- Job: closes the front of an air gear motor and carries its output shaft.
- Datum: the joint face against the gear barrel; "ahead" is toward the shaft end.
- Barrel: female M55 x 1, 10 mm deep in all, with a 56 mm pilot bore at its mouth.
- Two 6004-2RS bearings (20 x 42 x 12, sealed on both sides against dust) with a 3 mm spacer between them: the stack runs from 26.5 ahead to 0.5 behind the datum. A DIN 472 42 x 1.75 circlip follows it.
- A planet cage, 46.5 mm in diameter, turns from 5.4 mm behind the datum.
- A 30 mm shaft nut turns ahead of the bearings, from 27 to 33 mm ahead of the datum.
- Loads: 1.73 kN radial on the front bearing, 1.21 kN opposed on the rear one, and 120 N axial either way.
- Must pass a 60 mm clamp; tightened with a 55 mm open spanner.
- Dusty sites; 300 a year.

The shaft must run true to the ring gear in the barrel, so bearing seat, pilot and thread are cut in one chucking. The piece is turned from 42CrMo4 bar and blackened.

One 42 mm bore takes both bearings. A 2.5 mm lip at the front stops the outer rings, and a 44.5 mm groove behind them takes the circlip, so thrust is held both ways. The lip's 34 mm opening clears the turning nut by 2 mm all round.

The spigot is 9.5 mm long, so it stops short of the socket's 10 mm floor and the joint face seats first. Its pilot is 55.97 mm. Behind the bearings the bore opens to 47.5 mm, which gives the cage 0.5 mm of room and leaves about 3 mm of steel under the thread.

Two flats, 55 across, are milled at the front and run out at 45°. The front rim is rounded to 1.5 mm.

CAD program (FreeCAD, mm):

```python
"""Front housing. z counts from its front face toward the rear; the joint face, the brief's datum, lies at z = 29."""

import FreeCAD as App
import Part
from FreeCAD import Vector

BODY_D = 60
BODY_FLATS = 55
FRONT_L = 29
NOSE_D, NOSE_L, NOSE_R = 59.6, 12.5, 1.5
MOUTH_D, LIP_L = 34, 2.5
FRONT_FLAT_L = 7
EDGE = 0.3  # broken edges, small lead-ins
LEAD = 0.5  # lead-in of seats and spigots
THREAD_LEAD = 0.7
JOINT_THREAD = 55  # M55 x 1, with threadlocker
PILOT_D, PILOT_L, PILOT_PLAY = 56, 2, 0.03
SPIGOT_L, SOCKET_L = 9.5, 10
RELIEF_L = 1.5
RELIEF_UNDER = 1.5
OUTPUT_BEARING = (20, 42, 12, 27)  # 6004: bore, outside, width, inner ring
SPACER_L = 3
CLIP_GROOVE_D = 44.5
CLIP_GROOVE_L = 1.85
CAGE_ROOM_D = 47.5  # in the front housing's spigot
CHEEK = {1: 4, 2: 6, 3: 4.3, 4: 5}  # a carrier's disc in front of its planets
WINDOW_PLAY = 0.1
SPACER_Y = LIP_L + OUTPUT_BEARING[2]
CLIP_Y = SPACER_Y + SPACER_L + OUTPUT_BEARING[2]
CAGE_Y = FRONT_L + SOCKET_L + EDGE + WINDOW_PLAY - CHEEK[4]  # the last planets begin with the barrel's teeth


def section(outline):
    """Half section of a turned piece."""
    points = [Vector(d / 2, 0, z) for d, z in outline]
    return Part.Face(Part.makePolygon(points + points[:1]))


def land(d, start, end, front=0.0, rear=0.0):
    """A diameter from start to end with a chamfer at either end; a bore's chamfers are negative."""
    return ([(d - 2 * front, start), (d, start + abs(front))] if front else [(d, start)]) + ([(d, end - abs(rear)), (d - 2 * rear, end)] if rear else [(d, end)])


def spigot(shoulder, way):
    """Pilot, relief and thread of a housing joint, from the shoulder on."""
    outline = land(PILOT_D - PILOT_PLAY, 0, PILOT_L, rear=EDGE) + land(JOINT_THREAD - RELIEF_UNDER, PILOT_L, PILOT_L + RELIEF_L) + land(JOINT_THREAD, PILOT_L + RELIEF_L, SPIGOT_L, rear=THREAD_LEAD)
    return [(d, shoulder + way * z) for d, z in outline]


FRONT_OUTSIDE = land(NOSE_D, 0, NOSE_L) + land(BODY_D, NOSE_L + (BODY_D - NOSE_D) / 2, FRONT_L, rear=EDGE) + spigot(FRONT_L, 1)
FRONT_INSIDE = (
    land(MOUTH_D, 0, LIP_L, -EDGE)
    + land(OUTPUT_BEARING[1], LIP_L, CLIP_Y)  # bearing seat H7
    + land(CLIP_GROOVE_D, CLIP_Y, CLIP_Y + CLIP_GROOVE_L)
    + land(OUTPUT_BEARING[1], CLIP_Y + CLIP_GROOVE_L, CAGE_Y - LEAD, rear=-LEAD)
    + land(CAGE_ROOM_D, CAGE_Y - LEAD, FRONT_L + SPIGOT_L, rear=-LEAD))

housing = section(FRONT_OUTSIDE + FRONT_INSIDE[::-1]).revolve(Vector(0, 0, 0), Vector(0, 0, 1), 360)
nose_edges = [e for e in housing.Edges
              if isinstance(e.Curve, Part.Circle)
              and abs(e.CenterOfMass.z) < 1e-4
              and abs(e.Curve.Radius - NOSE_D / 2) < 1e-4]
housing = housing.makeFillet(NOSE_R, nose_edges)

# two spanner flats that run out at 45 degrees
run = BODY_D - BODY_FLATS
flat_outline = [(BODY_FLATS / 2, 0), (BODY_FLATS / 2 + run, 0), (BODY_FLATS / 2 + run, FRONT_FLAT_L + run), (BODY_FLATS / 2, FRONT_FLAT_L)]
points = [Vector(x, -BODY_D / 2, z) for x, z in flat_outline]
flat = Part.Face(Part.makePolygon(points + points[:1])).extrude(Vector(0, BODY_D, 0))
housing = housing.cut(flat).cut(flat.mirror(Vector(0, 0, 0), Vector(1, 0, 0)))

result = housing
Part.show(result)
```
